- Holds a hydraulic buffer that stops a 250 kg gantry carriage at the end of its beam.
- Buffer: M42 × 1.5 thread along its whole body, locked by a 55 mm hexagon nut, 10 mm thick, on each side.
- Datum: the flat steel seat below. The carriage's end face is 20 mm high, with its middle 55 mm above the seat; the buffer must meet it there.
- The seat is 100 mm wide and has 12 mm depth of steel for threads.
- Shock: about 11 kN along the buffer's axis, rarely.
- The buffer must be adjustable lengthwise.
- Indoors, dry; 200 a year.

The shock tips the block: 11 kN × 55 mm = 605 N m. With a body 35 mm thick, screws on its middle line have a 17.5 mm lever to the heel, so two of them share about 35 kN. That is 17 kN each, which M10 screws of class 12.9 carry.

- The block is sawn from bright S235 flat, 100 × 35 × 82 mm, then rounded and drilled on the mill. The M42 × 1.5 thread is too large to tap here, so it is cut on the lathe.
- The bore lies 55 mm up and leaves 6 mm of steel above it. The thread runs through all 35 mm, so the buffer can be screwed in or out before its nuts are locked.
- The screws stand at ±36 mm, 9.5 mm clear of the bore. Their heads sink 13 mm.
- Corners are rounded to 4 mm and the top edge is chamfered 2 mm. Zinc plating keeps off rust.

The part in FreeCAD (millimetres):

```python
"""X buffer block."""

import FreeCAD as App
import Part
from FreeCAD import Vector

CLEAR = {4: 4.5, 5: 5.5, 6: 6.6, 8: 9, 10: 11, 12: 13.5}
SINK = {4: 8, 5: 10, 6: 11, 8: 14, 10: 18}
BLOCK_H = 45
X_BUFFER_M = 42
X_STOP_W = 100
X_STOP_T = 35
X_STOP_H = 82
X_STOP_SCREWS = (-36, 36)
X_STOP_SINK = 13
X_STOP_EDGE = 2
X_STOP_R = 4
PLATE_T = 20
X_BUFFER_Z = BLOCK_H + PLATE_T / 2  # middle of the carriage's end face: its guide blocks' height and half its plate


def drilled(place, d, depth, direction):
    return Part.makeCylinder(d / 2, depth, place, direction)


def counterbored(place, m, depth):
    down = Vector(0, 0, -1)
    through = drilled(place, CLEAR[m], X_STOP_H + 1, down)
    return through.fuse(drilled(place, SINK[m], depth, down))


block = Part.makeBox(X_STOP_W, X_STOP_T, X_STOP_H, Vector(-X_STOP_W / 2, -X_STOP_T / 2, 0))
upright = [e for e in block.Edges if e.BoundBox.ZLength > X_STOP_H / 2]
block = block.makeFillet(X_STOP_R, upright)
top = [e for e in block.Edges if e.CenterOfMass.z > X_STOP_H - 0.01]
block = block.makeChamfer(X_STOP_EDGE, top)

holes = [drilled(Vector(0, -X_STOP_T, X_BUFFER_Z), X_BUFFER_M, 2 * X_STOP_T, Vector(0, 1, 0))]
holes += [counterbored(Vector(x, 0, X_STOP_H), 10, X_STOP_SINK) for x in X_STOP_SCREWS]
for hole in holes:
    block = block.cut(hole)

result = block.removeSplitter()
Part.show(result)
```
